Where a 12 mm steel rod enters a plastic battery case, a collar must close the opening and cover the rod. Heights count along the rod from that point.

- The case's end has a 2.5 mm wall and slopes by 5 degrees. The hole for the rod is 15 mm, and a flat of 24.5 mm surrounds it. The case is in two halves that part at the rod's centre line.
- A plastic skid plate lies behind, parallel to the rod and 9 mm from its centre line. The case's end is highest at this plate and falls away from it. From height 25 its rim curls across the rod; there the rod passes a slot 18 mm wide, up to height 59.
- Above the skid a decorative sleeve of 15.5 mm covers the rod.
- It carries no load, but must not rattle or turn. 100 a year.

The slot in the skid's rim sets the outside: 16.5 mm, which leaves 0.75 mm each side. The neck runs up to 59.8 mm, just past the rim, so that the sleeve begins clear of the skid.

At the case it widens to 24 mm with a hollow curve, to cover the hole and look like part of the case. That foot would run into the skid plate, so it is cut flat 8.75 mm from the centre line, 0.25 mm off the plate. Its underside is cut at 5 degrees to sit on the sloping end. A spigot of 14.5 mm reaches through the wall, and the case's two halves close round it.

The bore is 12.4 mm, for a film of glue on the rod; that stops rattle and turning. The slanted foot, the flat and the curve cost nothing extra in PA12 powder printing, and there is no load to ask for more.

The model, in CadQuery:

```python
"""Pod neck. z = 0 is where the rod enters the case."""

from math import radians, tan
import cadquery as cq

WALL = 2.5
PLAY, GLUE = 0.25, 0.2  # on each side, where a printed piece takes another, or is glued round it
ROD_X = 30
ROD_D = 12
SLEEVE_END = -233
NECK_D, NECK_BASE_D = 16.5, 24
SKID_X = 17.4
SKID_T = 3.6
POD_X, POD_Z = SKID_X + SKID_T, -402
CASE_H = 220
CASE_TAPER = 5
CASE_SPLIT = ROD_X - POD_X

NECK_SPIGOT_D = ROD_D + 2.5
NECK_Z = POD_Z + CASE_H / 2 - CASE_SPLIT * tan(radians(CASE_TAPER))

top, base, waist = SLEEVE_END - NECK_Z, NECK_BASE_D / 2, NECK_D / 2

neck = (
    cq.Workplane("XZ")
    .moveTo(0, -2)
    .lineTo(base, -2)
    .lineTo(base, 1.5)
    .radiusArc((waist, 8), 8)
    .lineTo(waist, top)
    .lineTo(0, top)
    .close()
    .revolve(360, (0, 0), (0, 1))
)
below_case = (
    cq.Workplane("XY")
    .transformed(rotate=(0, CASE_TAPER, 0))
    .rect(2 * NECK_BASE_D, 2 * NECK_BASE_D)
    .extrude(-NECK_BASE_D)
)
behind_split = (
    cq.Workplane("YZ")
    .workplane(offset=PLAY - CASE_SPLIT)
    .rect(2 * NECK_BASE_D, 4 * top)
    .extrude(-NECK_BASE_D)
)
spigot = cq.Workplane("XY").circle(NECK_SPIGOT_D / 2).extrude(WALL, both=True)
bore = cq.Workplane("XY").circle(ROD_D / 2 + GLUE).extrude(top, both=True)

result = neck.cut(below_case).cut(behind_split).union(spigot).cut(bore)
```
